Job: close the top of a machine guard and carry the fume hood that hangs below it.

The guard measures 920 wide by 950 deep outside. Its top rails are 45 wide, with a slot along the middle that takes M5 nuts anywhere along its length. Keep the part inside the guard's outline.

From the guard's centre, the fume duct comes up at 80 to the rear. It is 90 across and passes through. Its flange lies underneath and has four M4 threads on a 112 circle, at 45° to the sides.

Hood and duct weigh 2.2 kg. They may settle by up to 15 mm. Warm flux vapour rises against the underside. 30 a year.

A flat sheet will do if it is stiff enough for the hood. Taking it as a plate held at its edges, 2 mm aluminium sags about 2 mm under its own weight and 3.5 mm under the 22 N of hood and duct. That is well within 15. At 1 mm thick the same sum gives about 36, but it counts bending only. A sheet that sags by more than its own thickness also carries by stretching, and with that 1 mm comes to about 5 and 2 mm to about 3, so 1 mm would hold the hood too. The 2 mm sheet is kept because it is eight times as stiff in bending and gives less when the duct is knocked.

The sheet is 5052, laser-cut and anodised against the vapour. It measures 900 x 930, which keeps its edges 10 mm inside the guard, and its corners have a 5 mm radius.

Eight 5.5 mm holes lie over the rails' slots, at 437.5 and 452.5 from the centre. On each side they stand 200 either way from the middle; the nuts slide to meet them.

The duct passes through a 92 mm hole with 1 mm all round, so the four M4 screws in its flange set its position.

CAD program (CadQuery, mm):

```python
"""Roof."""

import cadquery as cq

HALF_W = 460
HALF_D = 475
BAR = 45
POST_X, POST_Y = HALF_W - BAR / 2, HALF_D - BAR / 2
ROOF, ROOF_T = (900, 930), 2
DUCT_AT = (0, 80)
DUCT_D = 90
DUCT_PCD = 112
THREAD = {3: (0.5, 3.4, 2.5), 4: (0.7, 4.5, 3), 5: (0.8, 5.5, 4), 6: (1, 6.6, 5), 8: (1.25, 9, 6), 16: (2, 17.5, 14)}

result = (
    cq.Workplane("XY")
    .box(*ROOF, ROOF_T, centered=(True, True, False))
    .edges("|Z")
    .fillet(5)
    .faces(">Z")
    .workplane(origin=(0, 0, 0))
    .center(*DUCT_AT)
    .hole(DUCT_D + 2)
    .faces(">Z")
    .workplane(origin=(0, 0, 0))
    .center(*DUCT_AT)
    .polarArray(DUCT_PCD / 2, 45, 360, 4)
    .hole(THREAD[4][1])
    .faces(">Z")
    .workplane(origin=(0, 0, 0))
    .rarray(2 * POST_X, 2 * 200, 2, 2)
    .hole(THREAD[5][1])
    .faces(">Z")
    .workplane(origin=(0, 0, 0))
    .rarray(2 * 200, 2 * POST_Y, 2, 2)
    .hole(THREAD[5][1])
)
```
